When a carrier lifts a 1,500 kg rack that stands up to 10 mm off its place, four blocks at the table's corners guide it home and then hold it sideways, each against as much as 4.5 kN. Taking the block's middle and the table plate's top as datum, the rack's pocket measures 82 mm across by 66 mm along and is 30 mm deep, and the rack comes to rest 3 mm above the plate; the plate's edge is 42 mm away across and 34 mm along, and the neighbouring wear strips begin 46 and 34 mm away on the other sides. The plate is 8 mm steel and can be tapped; 240 blocks are wanted a year.

Guiding needs slopes and holding needs upright faces, so the block has both. The lower 12 mm is straight, 76 x 60 mm, which leaves 3 mm of play on each side of the pocket. Above that, all four sides lean in by 30° over 14 mm, or 8.1 mm a side. A rack may thus arrive 3 + 8.1 = 11 mm off and still find its way.

At 26 mm high, the block stands 23 mm into the 30 mm pocket. Its straight part reaches 9 mm above the rack's resting face, so 4.5 kN presses on 60 x 9 mm with about 8 MPa.

It is milled from 7075-T6, which is hard enough for steel pockets and quick to cut in such numbers without a mould. Two M6 screws, 32 mm apart, go straight through the metal. Their heads sit in counterbores 7 mm deep, 1 mm below the top, where the rack can't catch them.

The model, in FreeCAD:

```python
"""Corner block."""

import math
import FreeCAD as App
import Part
from FreeCAD import Vector

CLEAR = {3: 3.4, 4: 4.5, 5: 5.5, 6: 6.6, 8: 9, 10: 11, 12: 13.5}  # ISO 273, medium
WEDGE_H = 26
WEDGE_LEAN = 30
BLOCK = (76, 60)
BLOCK_HOLES = 32
BLOCK_BEVEL = 14


def pair(w, x=0, y=0):
    return [(x - w / 2, y), (x + w / 2, y)]


BLOCK_FLOOR = 19


def rectangle(z, w, h):
    corners = [(-w / 2, -h / 2), (w / 2, -h / 2), (w / 2, h / 2), (-w / 2, h / 2)]
    points = [Vector(x, y, z) for x, y in corners]
    return Part.makePolygon(points + points[:1])


def holes(z, points, d, depth):
    return [Part.makeCylinder(d / 2, depth, Vector(x, y, z - depth)) for x, y in points]


size = BLOCK
pitch = BLOCK_HOLES
lean_from = WEDGE_H - BLOCK_BEVEL
bore = CLEAR[6]
floor = BLOCK_FLOOR

inset = 2 * (WEDGE_H - lean_from) * math.tan(math.radians(WEDGE_LEAN))
block = Part.makeBox(size[0], size[1], lean_from, Vector(-size[0] / 2, -size[1] / 2, 0))
bevel = Part.makeLoft(
    [rectangle(lean_from, *size), rectangle(WEDGE_H, size[0] - inset, size[1] - inset)],
    True,
    True,
)
block = block.fuse(bevel).removeSplitter()
for hole in holes(WEDGE_H, pair(pitch), bore, WEDGE_H):
    block = block.cut(hole)
for hole in holes(WEDGE_H, pair(pitch), 11, WEDGE_H - floor):
    block = block.cut(hole)

result = block
Part.show(result)
```
